This terminal feeds one pole of a 400 A changeover switch. Measure from the shaft's axis; the part stands in a plane square to it. An M10 cable lug bolts on 69 mm above the axis. A pair of sprung copper blades, 90 long and 20 wide, is centred on the axis and turns 45° either way from level. At each end of that travel, one end of the pair must grip this terminal. The blades rest 3 mm apart and press correctly when held 4 mm apart. Level, they need 10 mm of air to it. The rotor that carries them is 36 mm in diameter. A 10 mm insulating tube crosses the plane 37 above the axis. The moulded housing's top wall runs from 39.5 to 48.5 above the axis and can be recessed to suit. The cable may pull upward with 578 N. Stay within 45 mm to front and rear. We need 60,000 a year.

The blades set the thickness: 4 mm. A 26 mm wide pad then has 104 mm², or 3.8 A/mm² at 400 A. One flat copper blank can do everything, so I stamp it.

From 57 mm above the axis the bar flares into two tongues, one for each end of travel. The flare's flanks lie in the housing wall and wedge there under the cable's pull. The tube gets a 10.3 mm hole and, with that small play, takes up the first of the pull before the flanks seat, and the lower edge arches 25 mm above the axis to clear the rotor.

Each tongue's entry edge slopes from 21 to 30 mm above the axis. With its corner rounded, it stays 11.4 mm from level blades. Both faces are bevelled 1.4 mm deep at 25°, leaving a 1.2 mm edge to enter a 3 mm gap, so the blades may sit 0.9 mm off centre.

CAD program (FreeCAD, mm):

```python
"""Common terminal."""

import FreeCAD as App
import Part
from FreeCAD import Vector
from math import radians, sin, tan

BAR_T, BAR_W, BAR_TIP, BOLT_HOLE, BOLT_EDGE, ROW = 4, 26, 82, 10.5, 13, 31
FLARE, SADDLE = 57, (11, 25)  # where the terminal widens round the tube (a stud runs inside it), and its arch over the rotor
TONGUE_TIP, TONGUE_HEEL, STEP = 21, 30, 3
BEVEL, BEVEL_ANGLE = 1.4, 25  # catches blades that stand 0.9 off centre
STUD_AT = 37
TUBE_D = 10
SEAT = 0.3


def about_y(corners):
    return [*corners, *[(-x, y, r) for x, y, r in corners[::-1] if x]]


def outline(corners):
    """The face inside corners (x, y, radius)."""
    points = [Vector(x, y, 0) for x, y, r in corners]
    arcs = []
    for k, (x, y, r) in enumerate(corners):
        p = points[k]
        back = (points[k - 1] - p).normalize()
        ahead = (points[(k + 1) % len(points)] - p).normalize()
        half = back.getAngle(ahead) / 2
        trim = r / tan(half)
        middle = p + (back + ahead).normalize() * (r / sin(half) - r)
        arcs.append((p + back * trim, middle, p + ahead * trim))
    sides = []
    for k, (start, middle, end) in enumerate(arcs):
        sides.append(Part.Arc(start, middle, end).toShape())
        sides.append(Part.LineSegment(end, arcs[(k + 1) % len(arcs)][0]).toShape())
    return Part.Face(Part.Wire(sides))


def run_out(edge):
    a, b = [Vector(x, y, 0) for x, y in edge]
    past = (b - a).normalize() * BAR_T
    return a - past, b + past


def bevel_tongue(bar, edge):
    """The lead-in on both faces of a tongue; the metal lies left of the edge."""
    a, b = run_out(edge)
    along = (b - a).normalize()
    left = Vector(-along.y, along.x, 0)
    for face, way in ((0, 1), (BAR_T, -1)):
        low = a + Vector(0, 0, face)
        wedge = Part.makePolygon([
            low,
            low + left * (BEVEL / tan(radians(BEVEL_ANGLE))),
            low + Vector(0, 0, way * BEVEL),
            low,
        ])
        bar = bar.cut(Part.Face(wedge).extrude(b - a))
    return bar


INNER, OUTER = ROW - BAR_W / 2, ROW + BAR_W / 2
COMMON = about_y([(BAR_W / 2, BAR_TIP, 2), (BAR_W / 2, FLARE, 2), (OUTER - STEP, TONGUE_HEEL, 3), (INNER, TONGUE_TIP, 4), (*SADDLE, 6)])
COMMON_EDGES = [(COMMON[k + 1][:2], COMMON[k][:2]) for k in (2, 6)]
COMMON_HOLES = [(0, BAR_TIP - BOLT_EDGE, BOLT_HOLE), (0, STUD_AT, TUBE_D + SEAT)]

bar = outline(COMMON).extrude(Vector(0, 0, BAR_T))
for x, y, d in COMMON_HOLES:
    bar = bar.cut(Part.makeCylinder(d / 2, BAR_T, Vector(x, y, 0)))
for edge in COMMON_EDGES:
    bar = bevel_tongue(bar, edge)

result = bar.removeSplitter()
Part.show(result)
```
